This is the end piece by which a robot's steel boom is bolted to a track carriage. All positions are from its centre.

- The carriage has eight M20 threads, at ±226 mm across and at ±150 and ±215 mm in height.
- The boom ends in two upright walls, each 10 mm thick and 466 mm high, with their outer faces 400 mm apart, centred on the piece.
- A 35 mm hose and two 18 mm cables, with room for their plugs, pass into the boom about 110 mm above the centre. The boom's roof begins 208 mm above it.
- Load: 5.2 kN down and a 6 kN m moment that pulls the top away from the carriage.
- 150 are needed a year, for indoor use.

The screws sit outside the boom's walls, so the piece works as a flange in bending. If it tips about its lower edge, the 6 kN m puts 3.7 kN on each top screw and 3.1 kN on the one below. Their lever to the wall is 226 − 200 = 26 mm. Over a strip 130 mm high, 20 mm of S355 then sees about 20 MPa. The thickness is there for stiffness.

A plate of 500 x 490 mm leaves 24 mm from the screw centres to the side edges, and a 12 mm ledge above and below the walls for the weld. It is laser cut with its eight 22 mm holes, which leave 2 mm for lining up a heavy boom.

The cable opening is 260 x 170 mm, centred 110 mm above the middle. It ends 13 mm below the roof, and its 50 mm corners leave the hose no tight corner to catch in. Left square and sharp from the laser, both rims of the opening could chafe through the hose and the cables. They are rounded to a 2 mm radius all the way round before the plate is welded to the boom, and 11 mm of flat face remains below the roof.

The model, in CadQuery:

```python
"""Boom back. The origin is the centre of the face that is welded to the boom, and y points down, so the cable opening at y = -110 lies above it; z runs toward the carriage."""

import cadquery as cq

CLEARANCE = {3: 3.4, 4: 4.5, 5: 5.5, 6: 6.6, 8: 9, 10: 11, 12: 13.5, 16: 17.5, 20: 22}


def four(a, b, x=0, y=0):
    return [(x + a, y - b), (x + a, y + b), (x - a, y + b), (x - a, y - b)]


def oblong(width, height, radius, thickness, x=0, y=0):
    return (
        cq.Workplane("XY")
        .center(x, y)
        .rect(width, height)
        .extrude(thickness)
        .edges("|Z")
        .fillet(radius)
    )


BACK_PLATE, BACK_PLATE_T = (500, 490, 10), 20
BACK_PLATE_HOLE = (260, 170, 50)  # for the cables from the track
BACK_PLATE_HOLE_Y = -110
BACK_PLATE_POINTS = four(226, 215) + four(226, 150)
BACK_PLATE_RIM_R = 2  # on both rims of the cable opening, against chafing; rounded before welding

thickness = BACK_PLATE_T
d = CLEARANCE[20]
width, height, _ = BACK_PLATE_HOLE

plate = oblong(*BACK_PLATE, thickness).cut(
    oblong(*BACK_PLATE_HOLE, thickness, y=BACK_PLATE_HOLE_Y)
)

# Both rims of the cable opening
rims = cq.selectors.BoxSelector(
    (-width / 2 - 1, BACK_PLATE_HOLE_Y - height / 2 - 1, -1),
    (width / 2 + 1, BACK_PLATE_HOLE_Y + height / 2 + 1, thickness + 1),
    boundingbox=True,
)
plate = plate.faces("|Z").edges(rims).fillet(BACK_PLATE_RIM_R)

result = (
    plate.faces(">Z")
    .workplane(origin=(0, 0, thickness))
    .pushPoints(BACK_PLATE_POINTS)
    .hole(d)
)
```
